- Locks a sliding post in its head at one of several heights. It is drawn and replaced by a gloved hand, and must not walk out under vibration.
- Datum: the centre of the cross hole, 7 mm in diameter, through head and post. The head is 34.4 mm wide along the hole.
- Each side of the head is a plate whose edges slope 27 degrees from plumb, widening downward, and pass 12.8 mm from the hole's axis.
- Hinge bolts lie 59 mm below the datum and 30 mm either side. With their washers and nuts they are 16 mm across and stand up to 14 mm proud.
- Load: 870 N down from the post, taken on both sides of the head.
- Spatter, damp and dirt.
- Quantity: 40,000 a year.

Strength is easy here: a 6.35 mm rod in double shear sees 870/(2 × 31.7) = 14 MPa. That size also leaves 0.65 mm of play in the hole, so it goes in with gloves on. The real task is to keep it in without a loose clip.

I bend the pin and its keeper from one S235 rod. The straight part runs through the head and 15.8 mm beyond. Outside, the rod turns down 68 mm, crosses in front of or behind the head, and turns up 26 mm on the far side. Its own weight drops the cross bar on to the sloping plate edges. If the pin creeps, the upturned end meets the far plate after 6.3 mm, while the tip is still well through. Swinging the hook up frees it.

All bends have a 9.5 mm centre-line radius, so one tool makes them. Both ends are chamfered 0.6 mm. Bare S235 would rust in the damp and bind in the hole, so the bent pin is zinc plated; 8 µm of zinc takes only 0.02 mm of the play.

The model, in CadQuery:

```python
"""Safety pin."""

import cadquery as cq

INCH = 25.4
GAUGE_14 = 1.9
SLEEVE = INCH * 9 / 8
CHEEK_T = GAUGE_14
CHEEK_PAD_H = 1
HEAD_HALF = SLEEVE / 2 + CHEEK_PAD_H + CHEEK_T
PIN_D, PIN_BEND, PIN_TIP, PIN_ARM, PIN_HOOK = INCH / 4, 9.5, 33, 68, 26
PIN_ELBOW = HEAD_HALF + PIN_BEND

PIN_PATH = (
    cq.Workplane("XZ")
    .moveTo(-PIN_TIP, 0)
    .lineTo(PIN_ELBOW - PIN_BEND, 0)
    .tangentArcPoint((PIN_BEND, -PIN_BEND))
    .lineTo(PIN_ELBOW, PIN_BEND - PIN_ARM)
    .tangentArcPoint((-PIN_BEND, -PIN_BEND))
    .lineTo(PIN_BEND - PIN_ELBOW, -PIN_ARM)
    .tangentArcPoint((-PIN_BEND, PIN_BEND))
    .lineTo(-PIN_ELBOW, PIN_HOOK - PIN_ARM)
)

result = (
    cq.Workplane("YZ", origin=(-PIN_TIP, 0, 0))
    .circle(PIN_D / 2)
    .sweep(PIN_PATH)
    .faces("%PLANE")
    .edges()
    .chamfer(0.6)
)
```
